A satellite receiver with a compass has to stand well above a drone's deck, away from the magnetic fields of the power leads. Please design the post between its two sockets.

Heights are from the deck. The lower socket has a 6.1 mm bore, from a seat at 22 mm up to 54 mm, and an M2.5 bolt crosses it at 29 mm. The receiver's socket has a 6.3 mm bore that ends at 205 mm, with an M2.5 cross bolt at 200.5 mm. Both bolts run fore and aft, and they fix the compass's heading.

The receiver weighs about 45 g, with its centre of mass at 212 mm. The rotors shake the deck at 41 to 49 Hz in hover, and the post must not ring there. Nothing magnetic is allowed. 150 a year, outdoors.

The sockets settle the outside at 6 mm and the length at 183 mm, so wall and material are what I can tune. They decide where the mast rings. Above the lower socket, 158 mm is free up to the receiver's centre.

In 7075 aluminium with a 0.5 mm wall, the stiffness is 3 x 71,700 x 32.9 / 158³ = 1.8 N/mm. With 45 g on top that rings at about 32 Hz, well below the rotors. A 1 mm wall would bring it to 40 Hz, and a solid rod to 44 Hz, right where they hover. So the thin wall is the safer one, and the strong alloy guards it against dents and bending by hand.

The tube is sawn to length. Both 2.6 mm cross holes, 7 mm from the bottom and 4.5 mm from the top, are drilled in one jig, so that they line up and the compass faces forward. Aluminium is not magnetic, and anodising protects it.

The model, in CadQuery:

```python
"""Mast. Z = 0 is its lower end, on the socket's seat 22 mm above the deck; Y runs fore and aft."""

import cadquery as cq

BOLT_HOLE = 2.6  # close holes for the M2.5 cross bolts of the tubes
MAST_D = 6
MAST_WALL = 0.5
MAST_L = 183
MAST_SEAT = 22
MAST_BOLT_Z = 29
GPS_BOSS_H = 9

MAST_HOLES = (MAST_BOLT_Z - MAST_SEAT, MAST_L - GPS_BOSS_H / 2)  # a cross bolt at each end keeps the compass's heading

tube = cq.Workplane("XY").circle(MAST_D / 2).circle(MAST_D / 2 - MAST_WALL).extrude(MAST_L)
bolts = (
    cq.Workplane("XZ")
    .pushPoints([(0, z) for z in MAST_HOLES])
    .circle(BOLT_HOLE / 2)
    .extrude(MAST_D, both=True)
)

result = tube.cut(bolts)
```
